Two cable receptacles have to be mounted on top of a servomotor through one removable plate. Taking the plate's centre as datum, with x to the right and y toward the shaft end, the motor's pad is about 78 × 61 mm with four M4 threads at x ±34, y ±24; the power receptacle has a 40 mm square foot centred at (−18.5, 0), M4 screws on a 30 mm square that reach 7 mm below the foot, and leads in a 27 mm bush, while the signal receptacle has a 28 mm square foot at (17.5, −6), M3 screws on a 22.6 mm square reaching 6 mm down, and a 17 mm bush. Both bushes have a rim 1 mm thick and 1 mm wide on the underside, O-rings under the feet seal on the plate, a flat gasket under the plate seals on the pad and bears on the bushes' rims, all these screws come with a coat that seals their threads, water may splash the plate, and the yearly need is 5000.

The plate is a flat part with holes, so it is milled from 6061 flat bar in two set-ups and needs no die. Milling also gives the O-rings a flat face.

It measures 80 × 62 mm, just over the pad. At 7.5 mm it is thicker than the 7 mm that the power screws reach, so their threads are used fully. The receptacles' eight screw holes go right through, outside the O-rings, so there the screws' coat keeps the water out.

Two of the plate's own four screws sit close to the power receptacle's foot: an 8 mm counterbore at y = 24 just touches the foot's edge at y = 20. The counterbores are therefore 4.4 mm deep, which sinks a 4 mm M4 head below the surface and leaves 3.1 mm of metal under it.

Bores of 27 and 17 mm take the bushes. Recesses of 29.2 and 19.2 mm, each 1 mm deep, hold their rims level with the underside.

The model, in CadQuery:

```python
"""Connector plate."""

import cadquery as cq

M4_CLEAR = 4.5
PLATE_W, PLATE_L, PLATE_T, PLATE_AT, PLATE_EDGE = 80, 62, 7.5, 285, 0.4
PLATE_SCREW_GRID, PLATE_CBORE_D, PLATE_CBORE = (68, 48), 8, 4.4
BUSH_HEAD = 1
POWER_X = -18.5
POWER_AT = 285
POWER_GRID = 30
POWER_BORE = 27
SIGNAL_X = 17.5
SIGNAL_AT = 291
SIGNAL_GRID = 22.6
SIGNAL_BORE = 17


def corners(w, h, centre=(0, 0)):
    return [(centre[0] + i * w / 2, centre[1] + j * h / 2) for i, j in ((1, 1), (-1, 1), (-1, -1), (1, -1))]


POWER_ON_PLATE, SIGNAL_ON_PLATE = (POWER_X, PLATE_AT - POWER_AT), (SIGNAL_X, PLATE_AT - SIGNAL_AT)
PLATE_HOLES = corners(*PLATE_SCREW_GRID)
POWER_HOLES, SIGNAL_HOLES = corners(POWER_GRID, POWER_GRID, POWER_ON_PLATE), corners(SIGNAL_GRID, SIGNAL_GRID, SIGNAL_ON_PLATE)
PLATE_BORES = [(POWER_ON_PLATE, POWER_BORE), (SIGNAL_ON_PLATE, SIGNAL_BORE)]
BUSH_SEATS = [(at, d + 2 * BUSH_HEAD + 0.2) for at, d in PLATE_BORES]

plate = (
    cq.Workplane("XY")
    .box(PLATE_W, PLATE_L, PLATE_T, centered=(True, True, False))
    .faces(">Z")
    .edges()
    .chamfer(PLATE_EDGE)
    .faces(">Z")
    .workplane(origin=(0, 0, PLATE_T))
    .pushPoints(PLATE_HOLES)
    .cboreHole(M4_CLEAR, PLATE_CBORE_D, PLATE_CBORE)
)
for holes, d in ((POWER_HOLES, 4), (SIGNAL_HOLES, 3), *(([at], d) for at, d in PLATE_BORES)):
    bores = cq.Workplane("XY").pushPoints(holes).circle(d / 2).extrude(PLATE_T)
    plate = plate.cut(bores)
for at, d in BUSH_SEATS:
    plate = plate.cut(cq.Workplane("XY").moveTo(*at).circle(d / 2).extrude(BUSH_HEAD))

result = plate
```
